The fixed core of a drone's rotor motor carries the wound stator outside and the shaft's two bearings inside, and is screwed to a plate below by four M4 screws at radius 22 mm, which reach 8 mm in. Heights are from that plate: the stator, 36 mm in bore and 20 mm high, starts at 9 mm, with windings that hang down to 5.5 mm outside radius 29.5; the bearings (12 × 28 × 8 mm) lie at 3 to 11 and 21.2 to 29.2 mm, with a circlip under the lower one and a spring over the upper one, and the turning bell's hub begins at 30 mm, 16 mm across, and widens to 34 mm across at 31.5 mm. Thrust pulls the shaft up with 154 N, torque peaks at 5.5 N m, the windings need cooling air, and 1,800 are made a year.

Stator and bearings must share one axis, so this is a turned piece. I choose 6061-T6, which is light and leads heat away from the windings.

A sleeve 35.96 mm across carries the stator, which is glued on and rests on a step at 9 mm. Inside, each end has a tight 27.98 mm bearing seat. Between them a rib, bored to 25 mm, makes two shoulders. The thrust comes through the circlip to the lower bearing and presses it up against its shoulder, so no press fit has to hold the rotor on. Between bearing and stator 4 mm of metal remain.

The foot is a flange 70 mm across and 5 mm thick, 0.5 mm below the windings. Nearer the middle it rises to 9 mm, which gives the four M4 threads their depth. Cooling air enters round the flange's rim; twelve 5.5 mm holes at radius 30.5 only save 4 g.

CAD program (CadQuery, mm):

```python
"""Motor base."""

import cadquery as cq

LEAD_IN = 0.5
MOTOR_SCREW_R = 22
BASE_D, BASE_STEP, BASE_H, STATOR_BORE = 70, 9, 30, 36
BEARING_D = 28
BEARING_W = 8
SPRING_GAP = 0.8  # a wave spring under the bell preloads both bearings; thrust bears on the circlip
BEARING_Z = (3, BASE_H - SPRING_GAP - BEARING_W)


def turned(profile):
    """A round piece, from the (radius, z) corners of its half section."""
    return cq.Workplane("XZ").polyline(profile).close().revolve(360, (0, 0, 0), (0, 1, 0))


r, hub = BEARING_D / 2 - 0.01, STATOR_BORE / 2 - 0.02  # bearing seats N7
low, high = BEARING_Z[0] + BEARING_W, BEARING_Z[1]
base = turned([
    (r + LEAD_IN, 0), (BASE_D / 2, 0), (BASE_D / 2, 5), (26, 5), (26, BASE_STEP), (hub, BASE_STEP),
    (hub, BASE_H - LEAD_IN), (hub - LEAD_IN, BASE_H), (r + LEAD_IN, BASE_H), (r, BASE_H - LEAD_IN),
    (r, high), (r - 1.5, high), (r - 1.5, low), (r, low), (r, LEAD_IN),
])
base = base.cut(cq.Workplane("XY").polarArray(MOTOR_SCREW_R, 45, 360, 4).circle(4 / 2).extrude(BASE_STEP))
base = base.cut(cq.Workplane("XY").polarArray(30.5, 15, 360, 12).circle(5.5 / 2).extrude(5))

result = base
```
